On each track beam of a mower an M16 screw pushes the front idler forward to tighten the rubber track, and this part is the abutment that takes the screw's thrust, up to 4.6 kN towards the rear. The beam is a steel channel lying open side down; its top is flat for 63 mm either side of the middle, its walls stand 68 to 72 mm out, and the screw runs along the middle, 20.8 mm above the top, with its head behind the abutment and two 24 mm jam nuts, which pass on the thrust, in front. Mud and water reach it, and 600 are needed a year.

The pull acts 20.8 mm above a thin channel top, which would dish if the load came down in the middle. I therefore make the abutment a plate across the beam, 124 mm wide, so that it ends 1 mm short of the bends and hands the load to the channel's walls. The 24 mm nuts press in the middle. Even if their thrust spread no wider than at 45°, to 24 + 2 × 20.8 = 66 mm at the foot, the 10 mm plate would see 4,600 × 20.8 / (66 × 10² / 6) = 87 MPa there. It is (10 / 4)³ = 16 times as stiff as the channel's 4 mm top, so it tilts nearly as one and loads the top over the full 124 mm. Half the moment goes forward and half back, which bends the top with about 4,600 × 20.8 / 2 / (124 × 4² / 6) = 145 MPa. S235 is enough and welds to the beam. The hole is 16.5 mm, so the screw turns freely while its head and the jam nuts bear on flat faces. The plate stands 24 mm above the screw's axis in the middle and slopes down to 4 mm at the sides, where there is little to carry. It is laser-cut in one pass, hole included.

The model, in CadQuery:

```python
"""Tension plate. It reaches across to just short of the beam's walls, which take the track's pull.

The origin is on the screw's axis, at the plate's rear face; y points up from the beam, z forward.
"""

import cadquery as cq

WHEEL_SPAN = 136
BEAM_R = 5
BEAM_TOP = 185
SLIDER = 40
SLIDER_PLAY = 0.8
SLIDER_Z = BEAM_TOP + SLIDER_PLAY + SLIDER / 2
TENSION_PLATE = 10

foot, half = BEAM_TOP - SLIDER_Z, WHEEL_SPAN / 2 - BEAM_R - 1
plate = (
    cq.Workplane("XY")
    .polyline([(-half, foot), (half, foot), (half, 4), (22, 24), (-22, 24), (-half, 4)])
    .close()
    .extrude(TENSION_PLATE)
    .edges("|Z")
    .filter(lambda e: 0 < e.Center().y < 10)
    .fillet(8)
    .edges("|Z and >Y")
    .fillet(12)
    .faces(">Z")
    .workplane(origin=(0, 0, 0))
    .hole(16.5)
)

result = plate
```
